The round screen of a white desk robot needs a black surround that hides the edge of its cover lens and keeps the lens in if its tape lets go.

Measure from the robot's flat face, inward. The ring drops into a recess in the white ABS shell, 40.8 mm across at the face, whose flank narrows inward at 32 degrees to the axis. At 1.0 mm depth it meets the lens's flange, 38.2 mm across. The lens's raised middle, 32.4 mm across, comes up through the ring to 0.05 mm below the face.

No screw may show, and the front should lie level with the shell. Pushes on the screen go into the shell behind the lens, so the ring carries only a light outward load. Indoor use, 30,000 a year.

Black ABS is the natural choice here: it injection moulds cleanly and can be solvent-cemented to the ABS shell, so nothing shows from the front.

The ring is 1 mm thick, which fills the depth between flange and face. Its edge is bevelled at 32 degrees to lie along the recess's flank, and ends in a 0.3 mm upright land at 40.4 mm across, so the front edge isn't a feather that chips. The bore is 32.8 mm, 0.2 mm clear of the lens a side, and the ring covers the flange by 2.7 mm. A 0.2 mm chamfer at the back of the bore clears the corner where the lens steps up.

Front and edge are seen, so the gate goes on the hidden back. It breaks off in a dimple 2.2 mm wide and 0.4 mm deep, where a stub can't lift the ring off its seat.

The model, in FreeCAD:

```python
"""Face ring. Its edge is bevelled to lie in the shell's recess.

z = 0 is the back, which lies on the lens's flange; z runs outward, and the front at z = 1 is level with the robot's flat face.
"""

import math
import FreeCAD as App
import Part
from FreeCAD import Vector

LEAN = 30  # the face looks up by this angle
RING_D, VIEW_D = 40.4, 32.4
RING_T, RING_LAND, RING_CHAMFER = 1, 0.3, 0.2
RING_GATE_R, DIMPLE_D, DIMPLE_H = (RING_D + VIEW_D) / 4, 2.2, 0.4  # the pin gate breaks off in a dimple in the ring's back
LENS_PLAY = 0.2
FLARE = LEAN + 2  # the shell's recess opens out by more than the lean, so the shell draws without a slide


def turned(*profile):
    """A solid of revolution about z, from (radius, z) corners."""
    points = [Vector(r, 0, z) for r, z in profile]
    face = Part.Face(Part.makePolygon(points + points[:1]))
    return face.revolve(Vector(0, 0, 0), Vector(0, 0, 1), 360)


bore, heel = VIEW_D / 2 + LENS_PLAY, RING_D / 2 - (RING_T - RING_LAND) * math.tan(math.radians(FLARE))
ring = turned((bore + RING_CHAMFER, 0), (heel, 0), (RING_D / 2, RING_T - RING_LAND), (RING_D / 2, RING_T), (bore, RING_T), (bore, RING_CHAMFER))
ring = ring.cut(Part.makeCone(DIMPLE_D / 2, DIMPLE_D / 2 - DIMPLE_H, DIMPLE_H, Vector(RING_GATE_R, 0, 0)))

result = ring
Part.show(result)
```
